A jar of staining reagent needs a lid against evaporation. One finger works it, and it must stay up when left upright. Take the mouth's centre at ledge height as datum, in mm. The mouth is 57.6 x 54.7. The ledge round it lies in a recess of 61 x 58, 1.5 deep, and rises 0.5° toward front and rear. The rim's front face is at 30.5, and the rim is notched 20.2 wide at front and rear. Behind stand two ears, 20.2 apart, with 5 mm pins pointing inward. The pins' ends are 16.7 apart, on an axis 38.5 behind and 7 below the datum. Each ear yields at 43 N/mm. Laid back 190°, the lid should rest on ribs inside the ears, touching them 31.6 behind and 13 below the datum. Alcohol and xylene vapour reach it. We need 50,000 a year.

The lid must lap the mouth, snap onto given pins and drag just enough to stand. I mould it in acetal, which bears the vapours.

The plate is 60 wide across its middle and laps the mouth by about 0.6 or more. A tab reaches 32, which is 1.5 past the rim, for the finger. The underside follows the ledge's 0.5°.

A neck 19.7 wide passes between the ears with 0.25 a side and carries two cheeks, 2.5 thick. Each cheek has a 5.3 socket, 1.6 deep, with a land 2.5 across that spreads the ear by 0.15. That presses with 0.15 × 43 = 6.5 N and drags with 2 × 6.5 × 0.2 × 1.25 = 3 N mm, enough near upright and light for a finger.

Below each socket a groove, running out from 1.5 to 0.7 deep, spreads the ear 0.8 at assembly. Side cores form sockets, lands and grooves. The neck's back is rounded to R3 where it meets the stop ribs.

CAD program (CadQuery, mm):

```python
"""Lid. Drawn shut, about its hinge."""

from math import radians, tan
import cadquery as cq

WALL, DRAFT, EDGE_R, SOFT_R = 1.7, 0.5, 0.6, 0.4  # wall and draft
SLOPE = tan(radians(DRAFT))
RIM_W = 64
LEDGE_Z = 89
JAR_H = 90.5
HINGE_Y = 38.5
HINGE_Z = 82
PIN_D, PIN_PLAY, SOCKET_DEPTH, END_PLAY = 5, 0.3, 1.6, 0.1
LAND_D, PINCH = 2.5, 0.15  # the ears are drawn free, and each land spreads its ear by the pinch
PLATE_W, PLATE_D, PLATE_R = 60, 57, 2.5
TAB_W, TAB_Y, TAB_R = 19.6, 32, 1.5
LID_T, LID_CROWN, LID_TAPER, LID_REAR = 2.9, 1.1, 0.6, 28.2
WEDGE_T, TERRACE_T, TERRACE_END, RISER = 3, 2.4, 33, 0.5
NECK_W, NECK_T, NECK_BACK, NECK_R, BACK_LEAN = 19.7, 2, 6, 3, 0.5
CHEEK_T, CHEEK_FRONT, CHEEK_DROP, CHEEK_R = 2.5, 6, 5.5, 7.5
GROOVE_W, GROOVE_MOUTH, GROOVE_END = 5.2, 1.5, 0.7
NECK_Z = LEDGE_Z - HINGE_Z
SOCKET_X = NECK_W / 2 - SOCKET_DEPTH


def both_sides(shape):
    return shape.union(shape.mirror("YZ"))


def under_seat():
    """All below the shallow V of the ledge on which the lid sits, about its lowest line."""
    return (
        cq.Workplane("YZ", origin=(-RIM_W, 0, 0))
        .polyline([(0, 0), (-JAR_H, JAR_H * SLOPE), (-JAR_H, -JAR_H), (JAR_H, -JAR_H), (JAR_H, JAR_H * SLOPE)])
        .close()
        .extrude(2 * RIM_W)
    )


def slab(outline, thick, fall):
    """An outline with rounded top edges, thick at y = 0; its underside lies on the seat, and by the tab's tip its top has fallen so far."""
    profile = (
        cq.Workplane("YZ", origin=(-PLATE_W, 0, 0))
        .polyline([(0, 0), (2 * TAB_Y, 2 * TAB_Y * SLOPE), (2 * TAB_Y, thick - 2 * fall), (0, thick)])
        .close()
        .extrude(2 * PLATE_W)
    )
    return (
        cq.Workplane("XY")
        .placeSketch(outline)
        .extrude(thick + 1)
        .intersect(profile)
        .faces(">Z")
        .edges()
        .filter(lambda e: e.Center().y > 1)
        .fillet(SOFT_R)
    )


def half_plate(taper, y=PLATE_D / 2):
    """Half the outline that lies in the jar's rim; it is widest across its middle."""
    x = PLATE_W / 2
    return (
        cq.Sketch()
        .polygon([(-x, 0), (x, 0), (x - taper, y), (taper - x, y), (-x, 0)])
        .vertices(">Y")
        .fillet(PLATE_R)
        .reset()
    )


def tab():
    return (
        cq.Sketch()
        .push([(0, TAB_Y - TAB_W / 4)])
        .rect(TAB_W, TAB_W / 2)
        .reset()
        .vertices()
        .fillet(TAB_R)
        .reset()
    )


top, root = NECK_Z + NECK_T, -CHEEK_FRONT - BACK_LEAN
wedge, terrace = LID_REAR - HINGE_Y, TERRACE_END - HINGE_Y

# Crowned plate with a finger tab in front
plate = slab(half_plate(LID_TAPER, LID_REAR), LID_T, LID_CROWN)
for front in (half_plate(LID_TAPER), tab()):
    plate = plate.union(slab(front, LID_T, LID_CROWN).mirror("XZ"))
plate = plate.translate((0, -HINGE_Y, NECK_Z))

# Neck, with two steps up to a wedge that runs out at the crown; under it two cheeks and a back wall
neck = (
    cq.Workplane("YZ", origin=(-NECK_W / 2, 0, 0))
    .polyline([
        (-HINGE_Y, NECK_Z), (root, NECK_Z + (HINGE_Y + root) * SLOPE), (-CHEEK_FRONT, -CHEEK_DROP),
        (NECK_BACK - BACK_LEAN, -CHEEK_DROP), (NECK_BACK + 0.1, top), (terrace, top),
        (terrace - RISER, NECK_Z + TERRACE_T), (wedge, NECK_Z + TERRACE_T), (wedge - RISER, NECK_Z + WEDGE_T),
        (-HINGE_Y, NECK_Z + LID_T),
    ])
    .close()
    .extrude(NECK_W)
)
for y, z, radius in (
    (NECK_BACK + 0.1, top, NECK_R),
    (root, NECK_Z + (HINGE_Y + root) * SLOPE, EDGE_R),
    (-CHEEK_FRONT, -CHEEK_DROP, CHEEK_R),
    (NECK_BACK - BACK_LEAN, -CHEEK_DROP, EDGE_R),
):
    neck = neck.edges("|X").edges(cq.selectors.NearestToPointSelector((0, y, z))).fillet(radius)

x = NECK_W / 2
tip = x - 2 * NECK_Z * SLOPE
drafted = (
    cq.Workplane("XZ", origin=(0, 1.5 * HINGE_Y, 0))
    .polyline([(x, NECK_Z), (tip, 3 * NECK_Z), (-tip, 3 * NECK_Z), (-x, NECK_Z), (-tip, -NECK_Z), (tip, -NECK_Z)])
    .close()
    .extrude(3 * HINGE_Y)
)

depth = NECK_Z + 1 + CHEEK_DROP
flare = depth * SLOPE
hollow = (
    cq.Workplane("XY", origin=(0, NECK_BACK - WALL - 1.5 * NECK_BACK, -CHEEK_DROP))
    .rect(NECK_W - 2 * CHEEK_T + 2 * flare, 3 * NECK_BACK + 2 * flare)
    .extrude(depth, taper=DRAFT)
    .intersect(under_seat().translate((0, -HINGE_Y, NECK_Z)))
    .edges()
    .filter(lambda e: e.Center().z > -CHEEK_DROP + 1)
    .fillet(EDGE_R)
)
lid = plate.union(neck.intersect(drafted).cut(hollow))

# In each cheek a ramped groove spreads the ear and leads its pin to the socket, in whose floor the land stands
groove = (
    cq.Workplane("XZ", origin=(0, GROOVE_W / 2, 0))
    .polyline([
        (x - GROOVE_MOUTH, -CHEEK_DROP), (x, -CHEEK_DROP), (x, 0), (x - GROOVE_END, 0),
        (x - GROOVE_END, -PIN_D / 2 - PIN_PLAY),
    ])
    .close()
    .extrude(GROOVE_W)
)
socket = cq.Workplane("YZ", origin=(SOCKET_X, 0, 0)).circle((PIN_D + PIN_PLAY) / 2).extrude(CHEEK_T)
land = cq.Workplane("YZ", origin=(SOCKET_X, 0, 0)).circle(LAND_D / 2).extrude(END_PLAY + PINCH)
lid = lid.cut(both_sides(groove)).cut(both_sides(socket)).union(both_sides(land))

result = lid
```
